A lifter is steered by a folding handle. Two side plates join its arm to the pivot; this is one of them.

Datum: pivot axis, y along the arm.
- Arm: tube 40 wide, 30 deep, corners R4, starting at y 66. One plate is welded to each 40 mm-spaced side.
- Pivot pin 11.96 mm at y 0; lock pin 8 mm at y 45; stop tube 12 mm at y -25. All pass through both plates and must line up.
- A friction washer, 36 mm in diameter, presses on the inner face round the pivot and needs full backing.
- Load: a hand pushes with 300 N at y 650, along the plate's plane or square to it. The lock pin then takes 4.3 kN; assume that one plate may get all of it.
- Damp halls. 60 a year.

The lock pin governs. If one cheek takes all 4.3 kN, a 6 mm plate sees 4300/(6 × 8) = 90 MPa of bearing pressure, which S235 carries comfortably.

The plate is 60 mm wide from just below the pivot to y 100. That backs the whole friction washer and leaves plenty of steel beside the lock hole. There the push bends the pair with 300 × 605 = 182 N·m, about 25 MPa in each cheek when they share it and 50 if one takes it all. Pushed sideways, each plate takes 150 N × 66 mm = 9.9 N·m at the pivot hole, about 34 MPa in bending, and 300 × 650/46 = 4.2 kN of pull or push, another 15 MPa.

Above y 100 the cheek tapers to 18 mm at y 190. It overlaps the arm by 124 mm, and the narrow tip lies on the flat of the 30 mm face, so there is room for the weld. Below the pivot a short tail, 28 mm wide at its end, surrounds the stop tube's hole.

The outline is laser-cut. Welding would pull separately made holes out of line, so all three are drilled through both cheeks afterwards. Powder coating finishes the handle, with all three holes and a 40 mm circle round the pivot on each inner face masked. A coat of 0.06 to 0.1 mm a side would keep the pivot pin out, as it has only 0.04 mm of play in its 12 mm hole, and would wear away under the friction washer. The bare holes are greased against the damp; the friction faces stay free of grease.

CAD program (CadQuery, mm):

```python
"""Handle cheek. Origin on the pivot, y along the arm."""

import cadquery as cq

ARM = (40, 30, 2, 4)
LOCK_HOLE = 8.5
LOCK_R = 45
TAIL_R = 25
SPACER_HOLE = 12.2
CHEEK_T = 6
CHEEK_W = 60
CHEEK_TAIL = 42
CHEEK_WAIST = 100
CHEEK_TOP = 190
PIVOT_HOLE = 12

half, tip = CHEEK_W / 2, ARM[1] / 2 - 6
outline = [
    (-14, -CHEEK_TAIL),
    (14, -CHEEK_TAIL),
    (half, -10),
    (half, CHEEK_WAIST),
    (tip, CHEEK_TOP),
    (-tip, CHEEK_TOP),
    (-half, CHEEK_WAIST),
    (-half, -10),
]

cheek = (
    cq.Workplane("XY")
    .polyline(outline)
    .close()
    .extrude(CHEEK_T)
    .edges("|Z")
    .fillet(6)
    .faces(">Z")
    .workplane(origin=(0, 0, 0))
    .hole(PIVOT_HOLE)
    .pushPoints([(0, LOCK_R)])
    .hole(LOCK_HOLE)
    .pushPoints([(0, -TAIL_R)])
    .hole(SPACER_HOLE)
)

result = cheek
```
